- Holds the upright blade motor of a robotic mower over a hole in the chassis, and keeps water out.
- Datum: top of the chassis' collar, on the blade's axis, upward positive. The collar's bore is 54 mm, with a 0.3 mm chamfer at its mouth, and runs down to the chassis' underside at −16. The collar's outside is 60.4. Bosses for 4.2 mm screws end level with it at (±20, ±34).
- Motor: 57 mm across, 0.75 kg, pilot 25 × 2, four M4 threads 8 deep on a 38 mm circle. Its face may sit up to 5 mm above the datum.
- The shaft is 10 mm thick down to −9.5. There the blade's hub begins at its highest setting, 22 mm across; its 44 mm flange then rises to −21.5, and the blade's upper face lies at −28.5. The hub can be set up to 6 mm lower. Its height screw, 9 mm below its top, is turned with a 2.5 mm key from the side.
- 4,000 rpm, up to 0.4 N m.
- Spray and long grass from below (IP44). Grass must not wind round the shaft.
- One per mower, 4,000 a year.

Three leaks have to be closed: round the shaft, under the motor and on the collar. One moulding in glass-filled polyamide can hold all three seals.

The plate is 3.5 mm thick. The motor's edge, at a radius of 28.5 mm, lies over the collar, but so does the lower O-ring's groove, from 27.5 to 30.2 mm. On a collar 60.4 mm outside, that leaves the plate a seat only 0.2 mm wide, and the skirt's play in the bore can take even that away on one side. The chassis' designer is therefore asked for a collar 64 mm outside, which gives a seat 1.8 mm wide round the groove. The plate, 66 mm across, covers it. Rocking loads then pass almost straight down and hardly bend the plate. A 55 × 2 O-ring seals the underside on the collar. A 46 × 1.5 O-ring on top lies outside the four motor screws, so their holes need no seals of their own.

A nose in the middle takes a 10 × 22 × 7 lip seal. It ends at −8.3, which leaves 1.2 mm to the hub at its highest. The recess for the motor's pilot is 2.3 mm deep, and a ledge between the two stops the seal.

A skirt runs down to −26, round the shaft and the hub. At 53.5 mm across its root it centres the mount in the bore, and it keeps long grass from the shaft. A skirt down to −13 would centre the mount as well, but it would end 3 mm inside the chassis and 8.5 to 14.5 mm above the hub's flange, so grass could get in between and wind round the hub.

At −26 the skirt reaches 4.5 mm past the flange's top at the highest setting, 2.5 mm clear of the blade, and leaves 1.5 mm open at the lowest. A notch 4 mm wide, from its lower edge up to −16, lets the key through to the height screw, which is started in the hub beforehand.

The model, in CadQuery:

```python
"""Blade motor mount."""

import math
import cadquery as cq

DRAFT = 1  # degrees
RIB_DRAFT = 0.75
CLEAR_D = 4.6
PRESS = 0.09  # by which a moulded seat is tighter than its bearing, seal or bush
ORING_SQUEEZE = 0.78  # what is left of a cord's thickness
FLOOR_Z = 62
LIP_SEAL_OD, LIP_SEAL_W = 22, 7
MOUNT_Z, MOUNT_T, MOUNT_R, MOUNT_HOLE_D = 78, 3.5, 33, 54
MOUNT_SCREWS = [(x, y) for x in (-20, 20) for y in (-34, 34)]
MOUNT_ORING, BLADE_MOTOR_ORING = (55, 2), (46, 1.5)
MOUNT_SEAL_Z = 70
SKIRT_Z, KEY_NOTCH_W = 52, 4  # the skirt's lower edge, and the notch in it for the height screw's key
BLADE_MOTOR_PILOT_D = 25
BLADE_MOTOR_PCD = 38


def tan(degrees):
    return math.tan(math.radians(degrees))


def polar(r, degrees, about=(0, 0)):
    return about[0] + r * math.cos(math.radians(degrees)), about[1] + r * math.sin(math.radians(degrees))


def rod(d, z0, z1):
    """A plain cylinder between two heights."""
    return cq.Workplane("XY", origin=(0, 0, min(z0, z1))).circle(d / 2).extrude(abs(z1 - z0))


def post(d, root, tip, draft=RIB_DRAFT):
    """A boss or a cored hole: d across at its tip, and wider toward its root."""
    wide = d / 2 + abs(tip - root) * tan(draft)
    return cq.Workplane(
        obj=cq.Solid.makeCone(wide, d / 2, abs(tip - root), cq.Vector(0, 0, root), cq.Vector(0, 0, tip - root))
    )


def lead_in(d, z, way, size=0.5):
    """Chamfers the mouth at z of a bore that runs on up (1) or down (-1)."""
    return post(d, z, z + way * size, 45)


def o_ring_groove(size, face, way):
    """The groove of a face seal, which runs up (1) or down (-1) from the height face."""
    bore, cord = size
    return (
        cq.Workplane("XY", origin=(0, 0, face))
        .circle(bore / 2 + 1.35 * cord)
        .circle(bore / 2)
        .extrude(way * ORING_SQUEEZE * cord)
    )


BLADE_MOTOR_SCREWS = [polar(BLADE_MOTOR_PCD / 2, 90 * k) for k in range(4)]

nose, skirt = MOUNT_SEAL_Z - MOUNT_Z, SKIRT_Z - MOUNT_Z

plate = cq.Workplane("XY").circle(MOUNT_R).extrude(MOUNT_T, taper=DRAFT)
for x, y in MOUNT_SCREWS[2:]:  # each arm runs on to the opposite screw
    arm = (
        cq.Workplane("XY")
        .slot2D(2 * math.hypot(x, y) + 14, 14, math.degrees(math.atan2(y, x)))
        .extrude(MOUNT_T, taper=DRAFT)
    )
    plate = plate.union(arm)

notch = (
    cq.Workplane("XY", origin=(MOUNT_HOLE_D / 2, 0, skirt))
    .rect(8, KEY_NOTCH_W)
    .extrude(FLOOR_Z - SKIRT_Z, taper=RIB_DRAFT)
)

mount = (
    plate
    .union(post(MOUNT_HOLE_D - 1.2, 0, skirt))  # skirt against wound grass, and pilot in the tub's collar
    .cut(post(MOUNT_HOLE_D - 5.4, skirt, 0))
    .cut(notch)  # notch for the key
    .union(post(LIP_SEAL_OD + 5.4, 0, nose - 0.3))
    .cut(rod(LIP_SEAL_OD - PRESS, nose - 0.3, nose + LIP_SEAL_W))
    .cut(lead_in(LIP_SEAL_OD - PRESS, nose - 0.3, 1))
    .cut(post(LIP_SEAL_OD - 3, nose, MOUNT_T, 3))
    .cut(rod(BLADE_MOTOR_PILOT_D + 0.1, MOUNT_T - 2.3, MOUNT_T))
    .cut(o_ring_groove(MOUNT_ORING, 0, 1))
    .cut(o_ring_groove(BLADE_MOTOR_ORING, MOUNT_T, -1))  # outside the motor's screws
)

screw_holes = (
    cq.Workplane("XY")
    .pushPoints(MOUNT_SCREWS + BLADE_MOTOR_SCREWS)
    .circle(CLEAR_D / 2)
    .extrude(MOUNT_T)
)

result = mount.cut(screw_holes)
```
